- The tub of a removable battery for a toy quadcopter, handled by children.
- Datum: middle of the battery's underside; X across, Y along the way in, Z up.
- It slides in a channel: walls at X = ±9.6, floor Z = −0.2, roof Z = 12.2. Walls and floor begin only at Y = −7; the battery's outer end stands out of them.
- A spring hook on a tongue that runs out of that floor, 8 wide, has its holding face at Y = −9.8 and rises to Z = −0.05. Behind the hook the tongue's top lies at Z = −1. It must keep the battery in.
- A lid closes the tub at Z = 11.1 and is joined for good. It also meets the channel's end stop at Y = 21.
- Contents: a pouch cell 32 x 16 x 9.5 with a 1 mm pad on top, whose last 2.5 toward the socket is a flat seal only 12 wide; a varnished protection board 13 x 0.8 x 9; a socket 6.5 wide, 6 long and 4.5 high, centred at X = −4, with its end at Y = 20.9 and its top at Z = 11.
- The socket takes push and pull from two contact blades.
- Splashes; 100,000 a year.

Polypropylene is tough, slides well and welds to a lid of the same plastic. The case is injection moulded as a tub parted at its rim.

It is 42 x 18.8 mm outside with 0.9 mm walls, which leaves 0.2 to each side in the channel and room for cell, board and socket in a row. The cavity is 10.2 deep. With the 9.5 cell and 1 mm pad, the lid squeezes the pad by 0.3, so the cell can't rattle but may swell a little.

The socket sits in a notch at the end, on a rib, beside a cheek. Behind it a stop takes the blades' push, so that the soldered protection board doesn't. Their pull goes through the socket's soldered pins to the board, which bears on the back of the stop. Splashes can get in round the socket, so board and cell tabs are varnished. Two ribs hold the cell at its shoulder.

The rib under the socket stands 5.6 high, and with straight sides it would stick in the mould's core. It has 0.5° of draft on each side, which leaves it 0.8 thick at the top.

Underneath is a tooth 0.9 deep and 6 wide. Its square face at Y = −9.5 leaves 0.3 mm to the hook, and its other side slopes to push the hook down on the way in. Three ridges near the outer end give the thumb a grip.

The part in CadQuery (millimetres):

```python
"""Battery case, drawn in its place in the craft: the middle of its underside is at (-21.7, 0, 16.3)."""

from math import radians, tan
import cadquery as cq

SIDES = (-1, 1)  # toward -X, toward +X
WALL = 1.0
DRAFT = 0.8
PLAY = 0.1  # least clearance between mouldings
PACK_X, PACK_Y, PACK_Z, PACK_WALL = (-31.1, -12.3), 21, (16.3, 28.3), 0.9
CELL = (16, 32, 9.5)
CELL_SEAL = 2.5
PLUG_X = -25.7
SOCKET = (6.5, 6, 4.5)
CATCH_X = -21.7
CATCH_Y = -9.5
CATCH_W = 8
CATCH_H = 0.9


def lean(height, angle=DRAFT):
    return height * tan(radians(angle))


def block(xs, ys, zs, taper=0.0):
    """A box between limits, drafted from the first of zs toward the second."""
    length, width, height = abs(xs[1] - xs[0]), abs(ys[1] - ys[0]), zs[1] - zs[0]
    inset = 2 * lean(height, taper)
    return (
        cq.Workplane("XY", origin=(sum(xs) / 2, sum(ys) / 2, zs[0]))
        .rect(length, width)
        .workplane(offset=height)
        .rect(length - inset, width - inset)
        .loft(ruled=True)
    )


def plate(side_view, width, origin):
    """A (y, z) outline from the origin, width thick about x."""
    return cq.Workplane("YZ", origin=origin).polyline(side_view).close().extrude(width / 2, both=True)


def span(half, about=0.0):
    return (about - half, about + half)


PACK_MIDDLE = (sum(PACK_X) / 2, 0)
PACK_FLOOR, PACK_SEAM = PACK_Z[0] + PACK_WALL, PACK_Z[1] - PACK_WALL
SOCKET_Y = (PACK_Y - PLAY - SOCKET[1], PACK_Y - PLAY)
SOCKET_Z = (PACK_SEAM - PLAY - SOCKET[2], PACK_SEAM - PLAY)
STOP_Y = (SOCKET_Y[0] - PLAY - PACK_WALL, SOCKET_Y[0] - PLAY)
CELL_Y = (-PACK_Y + PACK_WALL + 0.3, -PACK_Y + PACK_WALL + 0.3 + CELL[1])


def pack_body(bottom, inset=0.0):
    """The pack's rounded plan, drafted from the seam down to bottom."""
    plan = (
        cq.Sketch()
        .rect(PACK_X[1] - PACK_X[0] - 2 * inset, 2 * (PACK_Y - inset))
        .vertices()
        .fillet(1.6 - inset)
    )
    seam = cq.Plane(origin=(*PACK_MIDDLE, PACK_SEAM), xDir=(1, 0, 0), normal=(0, 0, -1))
    return cq.Workplane(seam).placeSketch(plan).extrude(PACK_SEAM - bottom, taper=DRAFT)


def plug_notch():
    return block(span(SOCKET[0] / 2 + PLAY, PLUG_X), (STOP_Y[1], PACK_Y + 1), (SOCKET_Z[0], PACK_SEAM + 1), -DRAFT)


def ridge(width, origin, high=0.5):
    return plate([(-0.3 - high, 0.1), (-0.3 - high, 0), (-0.3, -high), (0.3, -high), (0.3 + high, 0), (0.3 + high, 0.1)], width, origin)


under, low = SOCKET_Z[0], PACK_FLOOR - 0.1
part = (
    pack_body(PACK_Z[0])
    .faces("<Z")
    .edges()
    .fillet(0.6)
    .cut(pack_body(PACK_FLOOR, PACK_WALL))
    .cut(plug_notch())
)

# seat of the socket: a cheek, a rib under it, and a stop between it and the protection board that takes push and pull
inner = PLUG_X + SOCKET[0] / 2 + PLAY
part = (
    part.union(block((inner, inner + 1.05), (STOP_Y[0], PACK_Y - 0.5), (low, under + 2), DRAFT))
    .union(block((PACK_X[0] + PACK_WALL / 2, inner + 0.5), STOP_Y, (low, under + 1.5), DRAFT / 2))
    .union(block(span(PACK_WALL / 2, PLUG_X), (STOP_Y[0] + 0.3, PACK_Y - 0.5), (low, under), 0.5))
)

# two ribs at the cell's shoulder
shoulder = CELL_Y[1] - CELL_SEAL + 2 * PLAY
for way, wall in zip(SIDES, PACK_X):
    part = part.union(
        block((PACK_MIDDLE[0] + way * (CELL[0] / 2 - 1.8), wall - way * PACK_WALL / 2), (shoulder, shoulder + WALL), (low, under + 1.3), DRAFT)
    )

# the tooth that the channel's hook springs up behind, square to it, and three ridges for the thumb
tooth = [(0, 0.1), (0, -CATCH_H), (0.8, -CATCH_H), (0.8 + lean(CATCH_H, 60), 0), (0.8 + lean(CATCH_H, 60), 0.1)]
part = part.union(plate(tooth, CATCH_W - 2, (CATCH_X, CATCH_Y, PACK_Z[0])))
for k in range(3):
    part = part.union(ridge(10, (CATCH_X, -PACK_Y + 1.8 + 1.7 * k, PACK_Z[0])))

result = part
```
